Payloads of up to 15 kg hang under an unmanned aircraft from two of these rails, one on the outer face of each of two upright plywood panels, 4 mm thick. The payload's frame comes up from below with four M5 screws on each side, at 40 mm pitch and 12 mm out from the panel's face, and it is changed often, with access only from below. Above the payload's plane the panel's face is free for 21 mm, the pod leaves about 45 mm outward, and the panel is 394 mm long; at 3 g each rail carries 220 N, and 120 rails are needed a year.

A rail that meets one upright face and one level face is an angle, so I saw it from stock: 20 × 20 × 2 mm 6061, 220 mm long. It needs only holes.

The level leg carries four M5 clinch nuts in 6.4 mm holes. They give steel threads that stand frequent changes, and nobody has to hold a nut from above. Each nut takes 55 N, 10 mm from the upright leg's face. Over its 40 mm share of the length that is 55 × 10 / (40 × 2² / 6) = 21 MPa, far below yield.

The upright leg has three 4.5 mm holes at 90 mm pitch, 11 mm above the payload's plane, for M4 bolts through the plywood. Washers and lock nuts on the far side spread the load on the wood. The rail is tumbled to take off the burrs.

The model, in build123d:

```python
"""Payload rail. An aluminium angle along x with its corner on the axis; the payload is screwed from below into M5 clinch nuts."""

from build123d import *

ANGLE = (20, 2)
ANGLE_L = 220
ANGLE_BOLTS, ANGLE_BOLT_Z, PAYLOAD_NUTS, PAYLOAD_NUT_OUT = (-90, 0, 90), 9, (-60, -20, 20, 60), 12
CLINCH_NUT = (6.4, 0.9, 8.7, 2)
ADD = Mode.ADD
CUT = Mode.SUBTRACT
HERE = Location()
UP = Vector(0, 0, 1)


def pointing(point, way):
    """The place at point whose z axis points along way."""
    return Location(Plane(Vector(point), z_dir=Vector(way)))


def way_of(place, local=UP):
    return (place * Pos(Vector(local))).position - place.position


def post(d, z0, z1, at=HERE, mode=ADD):
    """A cylinder on the z axis of a place."""
    with Locations(at * Pos(0, 0, (z0 + z1) / 2)):
        Cylinder(d / 2, abs(z1 - z0), mode=mode)


def prism(points, z0, z1, at=HERE, mode=ADD):
    face = at * Face(Wire.make_polygon([(x, y, z0) for x, y in points]))
    extrude(face, z1 - z0, dir=way_of(at), mode=mode)


SIDEWAYS = Location(Plane.YZ)  # a plate's x is Y, and its y is Z

leg, wall = ANGLE
with BuildPart() as rail:
    prism([(0, 0), (leg, 0), (leg, wall), (wall, wall), (wall, leg), (0, leg)], -ANGLE_L / 2, ANGLE_L / 2, SIDEWAYS)
    for x in ANGLE_BOLTS:
        post(4.5, -1, wall + 1, pointing((x, 0, wall + ANGLE_BOLT_Z), (0, 1, 0)), CUT)
    for x in PAYLOAD_NUTS:
        post(CLINCH_NUT[0], 0, wall, Pos(x, PAYLOAD_NUT_OUT, 0), CUT)

result = rail.part
```
